A rope bends each knuckle of a robotic hand, and a spring has to open it again. The held-out finger weighs on the knuckle with 20 N mm. Over the 80 degrees of bend the spring shouldn't pass 100 N mm, since the rope's drive has little to spare.

The spring goes round a fixed 12 mm arbor on the joint's axis. Along the axis it has 3.4 mm, between a cheek and a pulley's rim; the arbor takes up 2.8 mm of that from the cheek, the pulley's 11.6 mm hub the rest. Radially it must clear the link's bridge, 8 mm from the axis toward the fingertip, a bar 8.5 mm from it toward the palm, and a rope's guard pin, whose near side is 7.95 mm from it on the gripping side. From the gripping side, one leg bears on the bar's edge, which lies 2.3 mm to the back of the axis; the other on the bridge's edge, 2.5 mm to the back.

Inside the arbor sits a magnet that an angle sensor reads from outside the coil, so disturb its field as little as you can. Room air, no oil. 1,500 a year.

The torque has to rise gently over 80 degrees, which takes a long wire, yet there is only 3.4 mm of length. Flat wire wound on edge solves that: 0.4 mm along the axis and 1.0 mm across. A little over six turns at 0.43 mm pitch stand 3.1 mm high.

The mean radius is 6.8 mm. Settled on the arbor the coil stands 0.3 mm off centre, so with the finger straight it reaches 7.6 mm; its end turn, which can stand 0.5 mm off centre on the smaller hub, reaches 7.8 mm. Both clear the guard pin and the bridge. With a mean radius of 7.1 mm the coil would reach 8.2 mm and rub on the pin, which is at 7.95 mm.

Inside, the coil closes from 12.6 to 12.1 mm at full bend and doesn't grip the arbor; wire 1.2 mm across would close to 11.9 mm. As only 0.1 mm is left, try springs from each batch on a 12 mm pin, wound to full bend.

The coil holds about 266 mm of wire, so the rate is 190,000 × 0.4 × 1.0³ / (12 × 266) = 24 N mm per radian. It is coiled 95 degrees short of its fitted angle. I expect some 10 to be lost as it settles on the arbor and the hub, which leaves 35 N mm straight and 69 N mm bent. The stress then, with 1.05 for the wire's curve, is 1.05 × 69 × 6 / (0.4 × 1.0²) = 1,090 MPa, moderate for hard spring wire.

Stainless 301 needs no plating. Cold work makes it distinctly magnetic, and the coil stands between the magnet and the sensor, so the sensor must be tested with the spring fitted.

The model, in CadQuery:

```python
"""Knuckle spring round the Z axis, drawn as fitted with the joint straight. It is coiled 95 degrees short of this."""

import math
import cadquery as cq

BRIDGE = 8
BRIDGE_Y = 2.5
EAR_BACK = (2.3, 5.15)
EAR_TOP = -8.5
# With the radius at 7.1 the coil would rub on the rope's guard pin; with the wire at 1.2 it would grip the arbor at full bend
KNUCKLE_SPRING = dict(material="stainless spring steel 301", wire=1, thick=0.4, radius=6.8, pitch=0.43, coils=6, leg=7.4, preload=95, seat=(EAR_BACK[0], -EAR_TOP))


def leg_angle(spring, seat):
    """How far a leg turns past the link's direction to bear on the edge (y, z) of its seat."""
    return math.degrees(math.asin((spring["radius"] + spring["wire"] / 2) / math.hypot(*seat)) - math.atan2(*seat))


def spring_wind(spring, bend):
    """Degrees of wire in the coil when the joint stands at this bend."""
    return 360 * spring["coils"] + leg_angle(spring, spring["seat"]) + leg_angle(spring, (BRIDGE_Y, BRIDGE)) + bend


def wire_section(spring, wind):
    """The wire's section square to the coil, this many degrees along it."""
    a = math.radians(wind)
    radius, pitch = spring["radius"], spring["pitch"]
    plane = cq.Plane(
        origin=(radius * math.cos(a), radius * math.sin(a), pitch * wind / 360),
        xDir=(math.cos(a), math.sin(a), 0),
        normal=(-radius * math.sin(a), radius * math.cos(a), pitch / (2 * math.pi)),
    )
    return cq.Workplane(plane).rect(spring["wire"], spring["thick"])


def torsion_spring(spring, bend):
    wind = spring_wind(spring, bend)
    path = cq.Wire.makeHelix(spring["pitch"], spring["pitch"] * wind / 360, spring["radius"])
    coil = wire_section(spring, 0).sweep(cq.Workplane(obj=path), isFrenet=True)
    first_leg = wire_section(spring, 0).extrude(-spring["leg"])
    last_leg = wire_section(spring, wind).extrude(spring["leg"])
    return coil.union(first_leg).union(last_leg)


def make_knuckle_spring(bend=0):
    return torsion_spring(KNUCKLE_SPRING, bend)


result = make_knuckle_spring()
```
